When a folding table stands, one leg frame isn't bolted to the top. A bar through its two heads sits in notches in the rails under the top, and this joint keeps the legs from spreading.

Sizes are from the bar's middle, along its axis.
- The legs' inner faces are at 147 mm each way. The legs are 28 mm thick and have 20 mm holes, in which the bar is fixed.
- The other frame's legs, the outer ones, are also 28 mm thick. They move between these legs and the rails, with a gap of 2.5 mm on each side.
- The rails' inner faces are at 208 mm. Their notches are 17 mm deep, with roof corners of 9.9 mm radius.
- At the middle, a stop's wall stands 12.5 mm from the bar's axis and should just meet the bar.
- At each end the rail presses with 207 N down and 287 N along the rail.
- The bar is lifted out and dropped in at every folding.
- It lives outdoors and may have no coating.
- 3,000 a year.

The ends stick out a long way: from the leg's outer face at 175 mm to the middle of the notch's bearing at 215 mm. The force there is √(207² + 287²) = 354 N, so the bending moment is 354 × 40 = 14,200 N·mm. An end of 19.8 mm has a section modulus of 762 mm³ and sees 19 MPa, which teak with straight grain bears well.

The middle is 25 mm across, a stock dowel size that meets the stop's wall. Only the ends are turned. The step leaves shoulders 294 mm apart, which set the distance between the legs when they are glued on.

The ends are 19.8 mm, to slide through the 20 mm holes with room for glue and to fit the notches' roof. The whole bar is 448 mm long, so each end reaches 16 mm into its notch with 1 mm to spare. A 2 mm chamfer helps the ends into the legs and the notches.

The part in CadQuery (millimetres):

```python
"""Catch bar. Its shoulders lie between the inner legs, against their inner faces."""

import cadquery as cq

OUTER, INNER = -1, 1  # the two leg frames; the bar is fixed in the inner one
FIT = 0.2
LEG_T = 28
INNER_SPAN = 294
GAP = 2.5  # between moving wood faces
SPAN = {INNER: INNER_SPAN, OUTER: INNER_SPAN + 2 * (LEG_T + GAP)}
RAIL_T = 28
RAIL_X = SPAN[OUTER] / 2 + LEG_T + GAP + RAIL_T / 2
BAR_D, BAR_HOLE, BAR_CHAMFER, BAR_PLAY = 25, 20, 2, 1
NOTCH_DEPTH = 17
BAR_END_D = BAR_HOLE - FIT
BAR_L = 2 * (RAIL_X - RAIL_T / 2 + NOTCH_DEPTH - BAR_PLAY)

bar = (
    cq.Workplane("XY")
    .cylinder(BAR_L, BAR_END_D / 2)
    .edges("%CIRCLE")
    .chamfer(BAR_CHAMFER)
    .union(cq.Workplane("XY").cylinder(INNER_SPAN, BAR_D / 2))
)

result = bar
```
